This plate joins three parallel rods of an air slide and carries the customer's tool. Measure from the piston rod's axis and the plate's inner face.

Two 20 mm guide rods end at y ±39, 2.5 mm below the axis. They must locate the plate, and each has an M8 thread in its end. The piston rod lies on the axis with an M10 x 1 thread and two nuts, 17 mm across flats and 4 mm high. Its tip stands 13 mm ahead of the inner face. It must not fight the guide rods for position.

The tool bolts to the front with four M6 screws, 40 mm across by 30 mm high, each with a 9 mm centring sleeve, and needs a flat face. It loads the plate with 150 N, 50 mm ahead of that face; the piston pushes with up to 804 N.

Room is 125 x 55 mm. We need 4,000 a year, fit for damp halls.

The guide rods locate the plate, so they get 20 H7 seats, 2 mm deep. The piston rod gets a 10.5 mm hole, which leaves its 10 mm thread 0.25 mm all round to find its own place before the nuts are tightened.

The plate is 14 x 108 x 47 mm, milled all over from mild steel flat bar in two set-ups and zinc plated. Nothing may stand out of the tool face: the front nut sits in a recess 25 mm wide and 6 mm deep, wide enough for its socket, and the M8 cap screws in counterbores 8.5 mm deep.

That leaves 3.5 mm of steel under each screw head. At 20 N m a screw pulls about 12.5 kN, which is 180 MPa on the 69 mm² under its head. S235 yields at 235 MPa and stands that. So would 6061-T6 aluminium, at 240 MPa or more, so the screws do not decide the metal. The plate is steel because steel is three times as stiff, and its M6 threads wear less when tools are changed.

The tool holes are M6 right through, with 9 H7 sleeve seats 2.1 mm deep.

CAD program (OpenSCAD, mm):

```openscad
// Yoke.

$fn = 96;

EDGE = 0.3;  // broken edges and lead-ins
M6 = 6;
MOUTH = 0.5;  // chamfer at the mouth of a tapped hole
BODY_H = 49;
AXIS_Z = BODY_H / 2;
GUIDE_PITCH = 78;
GUIDE_Z = 22;
GUIDE_Y = [-GUIDE_PITCH / 2, GUIDE_PITCH / 2];
SLEEVE_9 = 9;  // H7, for 9 mm centring sleeves
SLEEVE_9_DEPTH = 2.1;
SLEEVE_CHAMFER = 0.2;
GUIDE_D = 20;
YOKE_T = 14;
YOKE_W = 108;
YOKE_H = 47;
YOKE_CORNER = 0.8;
YOKE_CHAMFER = 0.4;
YOKE_SEAT = GUIDE_D;  // H7: the guide rods locate and clock the yoke
YOKE_SEAT_DEPTH = 2;
YOKE_ROD_HOLE = 10.5;  // the piston rod finds its own place in it before its two nuts are tightened
YOKE_NUT_ROOM = 25;  // for the front nut and its socket
YOKE_NUT_DEPTH = 6;
YOKE_SCREW_HOLE = 9;
YOKE_SCREW_CBORE = 15;
YOKE_SCREW_DEPTH = 8.5;
TOOL_PITCH_Y = 40;  // M6 holes for the tool
TOOL_PITCH_Z = 30;
YOKE_GUIDES = [for (y = GUIDE_Y) [y, GUIDE_Z - AXIS_Z]];
YOKE_TOOL_HOLES = [for (a = [-1, 1], b = [-1, 1]) [a * TOOL_PITCH_Y / 2, b * TOOL_PITCH_Z / 2]];
eps = 0.01;

// A round hole into -z, from [diameter, depth] points.
module cutter(points) {
    rotate_extrude()
        polygon(concat(
            [[0, eps], [points[0][0] / 2, eps]],
            [for (p = points) [p[0] / 2, -p[1]]],
            [[0, -points[len(points) - 1][1]]]
        ));
}

module recess(d, depth, chamfer = EDGE) {
    cutter([[d + 2 * chamfer, 0], [d, chamfer], [d, depth]]);
}

module tool_hole() {
    cutter([
        [SLEEVE_9 + 2 * SLEEVE_CHAMFER, 0],
        [SLEEVE_9, SLEEVE_CHAMFER],
        [SLEEVE_9, SLEEVE_9_DEPTH],
        [M6 + 2 * MOUTH, SLEEVE_9_DEPTH],
        [M6, SLEEVE_9_DEPTH + MOUTH],
        [M6, YOKE_T - MOUTH],
        [M6 + 2 * MOUTH, YOKE_T],
        [M6 + 2 * MOUTH, YOKE_T + eps]
    ]);
}

module outline() {
    w = YOKE_W / 2;
    h = YOKE_H / 2;
    c = YOKE_CORNER;
    polygon([
        [w, -h + c], [w, h - c], [w - c, h], [-w + c, h],
        [-w, h - c], [-w, -h + c], [-w + c, -h], [w - c, -h]
    ]);
}

module plate() {
    hull() {
        linear_extrude(YOKE_T)
            offset(delta = -YOKE_CHAMFER)
                outline();
        translate([0, 0, YOKE_CHAMFER])
            linear_extrude(YOKE_T - 2 * YOKE_CHAMFER)
                outline();
    }
}

// Drawn flat, with the tool face up, then stood up to face +x
rotate([90, 0, 90])
difference() {
    plate();

    // Rod face
    for (p = YOKE_GUIDES) translate(p) {
        mirror([0, 0, 1])
            recess(YOKE_SEAT, YOKE_SEAT_DEPTH);
        translate([0, 0, -eps])
            cylinder(d = YOKE_SCREW_HOLE, h = YOKE_T + 2 * eps);
    }
    mirror([0, 0, 1])
        recess(YOKE_ROD_HOLE, YOKE_T);

    // Tool face
    translate([0, 0, YOKE_T]) {
        recess(YOKE_NUT_ROOM, YOKE_NUT_DEPTH);
        for (p = YOKE_GUIDES)
            translate(p)
                recess(YOKE_SCREW_CBORE, YOKE_SCREW_DEPTH);
        for (p = YOKE_TOOL_HOLES)
            translate(p)
                tool_hole();
    }
}
```
